A rectifier is locked into its shelf and drawn out of it by two handles; this one is at the left, 100,000 a year, and takes 50 N of forward pull when open. Measured from the shelf's front edge (x, rearward) and the module's underside (z), in mm, it turns on a 1.5 pin at x -2.5, z 5.5 in a slot 3.4 wide, must drop into a notch from x 5.8 to 11 in a guide whose top is at z 3.5, and must leave it when swung out 60 degrees, where a sloping stop meets its rear end. A leaf spring 0.61 thick, 0.2 inboard of it, holds it shut by an eye 3.6 long and 4 high that starts at x 1.85, centred at z 32.5, and a torsion spring 3 wide round the pin, inboard too, lifts it with a leg 4 from the axis; closed, it may stand out 15. Behind the shelf's front edge it runs in pockets in the module's side wall, whose floors lie only 2 outboard of its inner face.

Toe, grip, stud and spring peg all lie side by side in one flat part, so it moulds in a two-plate tool with one pull. PA6-GF30 V0 gives the stiffness.

The arm is 3 thick and reaches up to z 38.5, standing out 9.4 when closed. The toe behind the pin is 1.8 thick and goes down to z 0.5, 3 into the notch. At 60 degrees its lower front corner has risen to z 10.4.

Open, a 50 N pull at the top of the grip acts 18 above the pin. The stop answers with 50 x 18 / 12.5 = 72 N at the toe's end, and the toe sees 72 x 4.5 / (1.8 x 3.9² / 6) = 71 MPa.

The stud is 3 wide and 1.2 high, so it passes right through the leaf. Its rear side is a ramp that lifts the leaf as the handle shuts. A 2 mm peg takes the torsion spring's leg.

The model, in CadQuery:

```python
"""Left handle. The toe locks in the shelf's guide; the stud on the tail is held by the catch; the spring lifts the peg."""

from math import cos, radians, sin
import cadquery as cq

HANDLE_Y, HANDLE_T, TOE_T = 49.7, 3, 1.8
ARM = [(-6.5, 6.5), (-4.5, 3.2), (-2.5, 3), (-0.9, 4), (-0.3, 5.5), (-0.6, 38.5), (-8, 38.5), (-9.4, 37), (-9.4, 34), (-6.5, 29)]
PIVOT_X = -2.5
PIVOT_Z = 5.5
PIN_D = 1.5
TOE_TOP = 7.5
TOE = [(-3, 3.6), (6, 3.6), (6, 0.5), (9, 0.5), (10, 1.5), (10, TOE_TOP), (5.5, TOE_TOP), (0, 10.6), (-3, 10.6)]
CATCH_Z = 32.5
CATCH_X = 2
STUD_L, STUD_W, STUD_H, TAIL_W = 2.5, 3, 1.2, 4.5
WIRE = 0.5
COIL_R = 1.65
COIL_PITCH = 0.55
COIL_TURNS = 4.5
LEG_DROOP = 18
COIL_W = COIL_PITCH * COIL_TURNS + WIRE
PEG_D = 2
PEG_AT = 4


def across(y):
    """The (x, z) plane at y; it extrudes toward -y."""
    return cq.Workplane("XZ", origin=(0, y, 0))


def on_spring(along, up):
    """(x, z) of a point measured from the pivot, along the spring's legs and square to them."""
    droop = radians(LEG_DROOP)
    return PIVOT_X + along * cos(droop) + up * sin(droop), PIVOT_Z - along * sin(droop) + up * cos(droop)


tip = CATCH_X + STUD_L

arm = (
    across(HANDLE_Y)
    .polyline(ARM).close()
    .extrude(-HANDLE_T)
    .edges("|Y").fillet(0.8)
    .faces(">Y").edges().fillet(0.6)
)
toe = across(HANDLE_Y).polyline(TOE).close().extrude(-TOE_T)
tail = (
    cq.Workplane("XY", origin=(0, 0, CATCH_Z))
    .polyline([(-3, HANDLE_Y), (tip, HANDLE_Y), (tip, HANDLE_Y + 1), (tip - 2, HANDLE_Y + TOE_T), (-3, HANDLE_Y + TOE_T)])
    .close()
    .extrude(TAIL_W / 2, both=True)
)
peg = (
    across(HANDLE_Y)
    .moveTo(*on_spring(PEG_AT, COIL_R + WIRE / 2 + PEG_D / 2))
    .circle(PEG_D / 2)
    .extrude(COIL_W)
)
stud = (
    cq.Workplane("XY", origin=(0, 0, CATCH_Z))
    .polyline([(CATCH_X, HANDLE_Y), (CATCH_X, HANDLE_Y - STUD_H), (CATCH_X + 0.6, HANDLE_Y - STUD_H), (tip, HANDLE_Y)])
    .close()
    .extrude(STUD_W / 2, both=True)
)
pin_hole = (
    across(HANDLE_Y)
    .moveTo(PIVOT_X, PIVOT_Z)
    .circle(PIN_D / 2 + 0.15)
    .extrude(2 * HANDLE_T, both=True)
)

result = arm.union(toe).union(tail).union(peg).union(stud).cut(pin_hole)
```
